Cables enter and leave the hollow arm castings of a palletizing robot through ports 84 x 52 mm, and each port needs a closure that leads the bundle through without chafing. Around the port is a milled pad of about 128 x 88 mm, with four M5 threads at 106 x 66 mm centres, all centred on the port. The bundle runs through a stock rubber grommet of 32 mm bore, made for a 40 mm hole in a 2 mm panel; its flange is 48 mm across. Apart from the tug of the moving cables there is no load. The robot works in dust, the fitters take the closure off to replace a cable, and 1,200 are needed each year.

The grommet's groove decides the thickness: 2 mm sheet. A flat plate in S235 is enough for cable tug, and laser cutting makes the outline and all the holes in one operation.

The 40 mm grommet hole sits at the centre. The grommet's 48 mm flange must hang inside a port only 52 mm high, which leaves only 2 mm above and below, so the hole has to stay on the port's centre line.

The plate measures 124 x 84 mm with 10 mm corner radii. That keeps it 2 mm inside the pad's edge and lets it overlap the port by 20 mm at the ends and 16 mm along the sides. Four 5.5 mm holes at 106 x 66 mm take the M5 screws, with 5.8 mm of metal to the rounded corners. With the screws out, the plate slides back along the bundle and the whole port is open for the work.

The model, in CadQuery:

```python
"""Cable cover."""

import cadquery as cq


def grid(wide, high, centre=(0, 0)):
    return [(centre[0] + i * wide / 2, centre[1] + j * high / 2) for i in (-1, 1) for j in (-1, 1)]


CLEARANCE = {3: 3.4, 4: 4.5, 5: 5.5, 6: 6.6, 8: 9, 10: 11, 12: 13.5, 16: 17.5, 20: 22}
COVER = (124, 84)
COVER_T = 2
GROMMET = (40, 32)
COVER_SCREWS = grid(106, 66)

cover = (
    cq.Workplane("XY")
    .box(*COVER, COVER_T, centered=(True, True, False))
    .edges("|Z")
    .fillet(10)
)
holes = (
    cq.Workplane("XY")
    .pushPoints(COVER_SCREWS)
    .circle(CLEARANCE[5] / 2)
    .extrude(COVER_T)
)
grommet_hole = cq.Workplane("XY").circle(GROMMET[0] / 2).extrude(COVER_T)

result = cover.cut(holes).cut(grommet_hole)
```
